Each tie rod in the gripper is pinned at both ends, which makes four pins a unit and 120 a year. A pin goes through a fork 16 mm wide with 8 mm bores and an 8.2 mm slot. In the slot sits a lug with a dry bush, 8 mm bore and 6 mm long.

The joint turns about 30 degrees each time the jaws shut and carries up to 310 N. The rod must also be able to tilt about 2.5 degrees sideways, or a twist of the column will bend it. Fitters should be able to pull the pin with simple tools. Retain it with a 6 mm E-clip to DIN 6799, 0.7 mm thick. Nothing else limits the ends.

Sideways tilt decides the diameter. A pin of 7.8 mm has 0.2 mm of play in the 8 mm bores. Over the short bush and the 16 mm fork together, that lets the rod tilt about 2.7 degrees. A close-fitting pin would pass the column's twist on as bending.

Strength is ample. Taken as a beam over 12 mm with 310 N in the middle, the pin sees 0.93 N m, or about 20 MPa.

It is turned from 303, which cuts freely, with shank, head and groove made in one chucking. The head is 12 mm across and 2 thick. From head to groove is 16.2 mm, so the fork keeps 0.2 mm of end play. The groove is 6 mm in diameter and 0.75 wide for the 0.7 mm clip, with 2 mm of pin beyond it as a shoulder. Chamfers of 0.5 mm help the pin in.

The model, in OpenSCAD:

```openscad
// Clevis pin.

$fn = 96;

PIN_D = 7.8;  // a rod floats 2.7 degrees sideways, twice the column's twist under a full push
PIN_GRIP = 16.2;
PIN_TIP = 2;
PIN_CHAMFER = 0.5;
PIN_HEAD_D = 12;
PIN_HEAD_H = 2;
CLIP_GROOVE_D = 6;  // DIN 6799 6
CLIP_GROOVE_W = 0.75;

module pin() {
    groove_top = PIN_GRIP + CLIP_GROOVE_W;
    top = groove_top + PIN_TIP;

    rotate_extrude()
        polygon([
            // head
            [0, -PIN_HEAD_H],
            [PIN_HEAD_D / 2 - PIN_CHAMFER, -PIN_HEAD_H],
            [PIN_HEAD_D / 2, -PIN_HEAD_H + PIN_CHAMFER],
            [PIN_HEAD_D / 2, 0],
            // grip
            [PIN_D / 2, 0],
            [PIN_D / 2, PIN_GRIP],
            // clip groove
            [CLIP_GROOVE_D / 2, PIN_GRIP],
            [CLIP_GROOVE_D / 2, groove_top],
            // tip
            [PIN_D / 2, groove_top],
            [PIN_D / 2, top - PIN_CHAMFER],
            [PIN_D / 2 - PIN_CHAMFER, top],
            [0, top]
        ]);
}

pin();
```
